The rover's rear compartment takes a payload drawer and the main switch. Datum: centre of its underside; x right, y forward, z up.

It stands on the rails, M3 at (±64, 4.5) and (±64, 34.5). The electronics housing is at y 45.5, open over 124 mm above z 12. A 165 x 90 mm lid lies at z 51: M3 at (±75, -38), and two hooks, 10 x 2 mm, enter the front wall at x ±71, z 48. The drawer, 105 wide and 66 long, slides in from the rear at z 2.5 through an opening 36 mm high; M3 at x ±58.5, z 20.5 hold it. With 1 kg aboard, a blow pulls with 30 N.

Motor leads enter both sides at y 33.5, z 17, in 10 mm grommets. The switch needs 19.1 x 12.8 mm in the right side at y -19.5, z 27. The payload's 3 mm lead arrives at x -26, z 41.5, and a tug must not reach its plug. Five a year; dry sand.

Five boxes a year won't pay for a mould, and this one is full of small features, so it is printed in PA12 and painted. Walls and floor are 2.5 mm, and the outside is 165 x 90 x 51 mm under the lid.

The drawer runs between two ribs, 6 mm high and 106 mm apart, with 0.5 mm of play a side. Its screws go into heat-set inserts in 10 mm bosses beside the opening. The lid's inserts sit in solid pads in the rear corners, and its hooks enter slots with 0.3 mm of play all round.

The front wall is open over 124 mm from z 12 to the rim, to match the housing; the slots stand in what is left at each side. A 6 x 8 mm post rises from the floor to z 40, just under the payload's lead. A cable tie through an eye near its top holds the lead there, so a tug on the drawer ends at the post.

The part in OpenSCAD (millimetres):

```openscad
// Rear box. The payload bay: a drawer runs between two ribs through its back wall, and the main switch stands beside them.

$fn = 96;
EPS = 0.01;

SIDES = [1, -1];
CLEAR_3 = 3.4;
TOP_SCREW_X = 64;
BOX_SCREW_Y = [68, 98];
HOUSING_Y = 57;
END_WINDOW_W = 124;  // opens the sockets in the electronics housing to the box
END_WINDOW_Z = 12;
BOX_W = 165;
BOX_D = 90;
BOX_H = 54;
BOX_R = 5;
BOX_WALL = 2.5;
LID_T = 3;
BOX_FILLET = 2;
BOX_Y = HOUSING_Y + 0.5 + BOX_D / 2;
LID_SCREW = [75, 38];
HOOK_X = 71;  // hold the lid's inner edge, under the deck
HOOK_W = 10;
HOOK_T = 2;
HOOK_DOWN = 2;
HOOK_PLAY = 0.3;
BOSS_D = 10;
RIB = 1.5;
INSERT_HOLE_D = 4;
INSERT_HOLE_DEPTH = 8;
LEAD_PORT_D = 10;
LEAD_PORT_Y = 69;
LEAD_PORT_Z = 17;
SWITCH_Y = 122;  // rocker switch in the rear box's right wall
SWITCH_Z = 27;
SWITCH_HOLE = [19.1, 12.8];
TRAY_W = 105;
TRAY_L = 66;
TRAY_PLAY = 0.5;
TRAY_GUIDE = 6;
HATCH_H = 36;
TRAY_SCREW = [58.5, 18];
PAYLOAD_LEAD = 3;  // its lead is tied to a post in the rear box
CLEAT_W = 6;
CLEAT_L = 8;
CLEAT_BRIDGE = 3;
TIE_W = 2.5;
TIE_T = 1;
BOARD_T = 1.6;
BOARD_X = 30;
STANDOFF_L = 20;
SPACER_L = 15.2;
PAYLOAD_SOCKET_X = -4;
PAYLOAD_SOCKET_H = 6.1;
CLEAT_X = BOARD_X + PAYLOAD_SOCKET_X;
CLEAT_TOP = STANDOFF_L + SPACER_L + 2 * BOARD_T
    + (PAYLOAD_SOCKET_H - PAYLOAD_LEAD) / 2;  // the lead runs straight from its plug on to the post

height = BOX_H - LID_T;
back = -BOX_D / 2;

module rounded_rectangle(w, d, r) {
    offset(r = r) square([w - 2 * r, d - 2 * r], center = true);
}

// The outer block, with its bottom edge rounded.
module box_block() {
    hull()
        for (sx = SIDES, sy = SIDES)
            translate([sx * (BOX_W / 2 - BOX_R), sy * (BOX_D / 2 - BOX_R), 0])
                rotate_extrude() {
                    square([BOX_R - BOX_FILLET, height]);
                    translate([0, BOX_FILLET]) square([BOX_R, height - BOX_FILLET]);
                    translate([BOX_R - BOX_FILLET, BOX_FILLET]) circle(BOX_FILLET);
                }
}

// The box's shell, its outer wall toward -y: bosses and slots for the lid, ports for the leads, and a window to the housing.
module box_shell() {
    difference() {
        box_block();

        translate([0, 0, BOX_WALL])
            linear_extrude(height)
                difference() {
                    rounded_rectangle(BOX_W - 2 * BOX_WALL, BOX_D - 2 * BOX_WALL, BOX_R - BOX_WALL);
                    for (s = SIDES)
                        translate([s * LID_SCREW[0], -LID_SCREW[1]])
                            rounded_rectangle(BOSS_D + 4, BOSS_D + 3, 5);
                }

        for (s = SIDES) {
            translate([s * LID_SCREW[0], -LID_SCREW[1], height - INSERT_HOLE_DEPTH])
                cylinder(d = INSERT_HOLE_D, h = INSERT_HOLE_DEPTH + EPS);
            for (y = BOX_SCREW_Y)
                translate([s * TOP_SCREW_X, BOX_Y - y, -EPS])
                    cylinder(d = CLEAR_3, h = BOX_WALL + 2 * EPS);
            translate([s * HOOK_X, BOX_D / 2, height - HOOK_DOWN - HOOK_T / 2])
                cube([HOOK_W + 2 * HOOK_PLAY, 2 * BOX_WALL + 2 * EPS, HOOK_T + 2 * HOOK_PLAY], center = true);
        }

        translate([0, BOX_Y - LEAD_PORT_Y, LEAD_PORT_Z])
            rotate([0, 90, 0])
                cylinder(d = LEAD_PORT_D, h = BOX_W + 2 * EPS, center = true);

        translate([-END_WINDOW_W / 2, BOX_D / 2 - BOX_WALL - EPS, END_WINDOW_Z])
            cube([END_WINDOW_W, 2 * BOX_WALL, height]);
    }
}

// The post for the payload's lead, with a slot for the tie.
module cleat() {
    translate([-CLEAT_X, BOX_D / 2 - CLEAT_L / 2, 0])
        difference() {
            translate([-CLEAT_W / 2, -CLEAT_L / 2, BOX_WALL - EPS])
                cube([CLEAT_W, CLEAT_L, CLEAT_TOP - BOX_WALL + EPS]);
            translate([-CLEAT_W / 2 - EPS, -(TIE_W + 1) / 2, CLEAT_TOP - CLEAT_BRIDGE - TIE_T - 1])
                cube([CLEAT_W + 2 * EPS, TIE_W + 1, TIE_T + 1]);
        }
}

difference() {
    union() {
        box_shell();
        for (s = SIDES) {
            translate([s * (TRAY_W / 2 + TRAY_PLAY + RIB / 2) - RIB / 2, back + BOX_WALL - EPS, BOX_WALL - EPS])
                cube([RIB, TRAY_L - BOX_WALL + EPS, TRAY_GUIDE + EPS]);
            translate([s * TRAY_SCREW[0], back, BOX_WALL + TRAY_SCREW[1]])
                rotate([-90, 0, 0])
                    cylinder(d = BOSS_D, h = BOSS_D);
        }
    }

    for (s = SIDES)
        translate([s * TRAY_SCREW[0], back - EPS, BOX_WALL + TRAY_SCREW[1]])
            rotate([-90, 0, 0])
                cylinder(d = INSERT_HOLE_D, h = INSERT_HOLE_DEPTH + EPS);

    translate([-TRAY_W / 2 - TRAY_PLAY, back - EPS, BOX_WALL])
        cube([TRAY_W + 2 * TRAY_PLAY, BOX_WALL + 2 * EPS, HATCH_H]);

    translate([BOX_W / 2, BOX_Y - SWITCH_Y, SWITCH_Z])
        cube([2 * BOX_WALL + 2 * EPS, SWITCH_HOLE[0], SWITCH_HOLE[1]], center = true);
}

cleat();
```
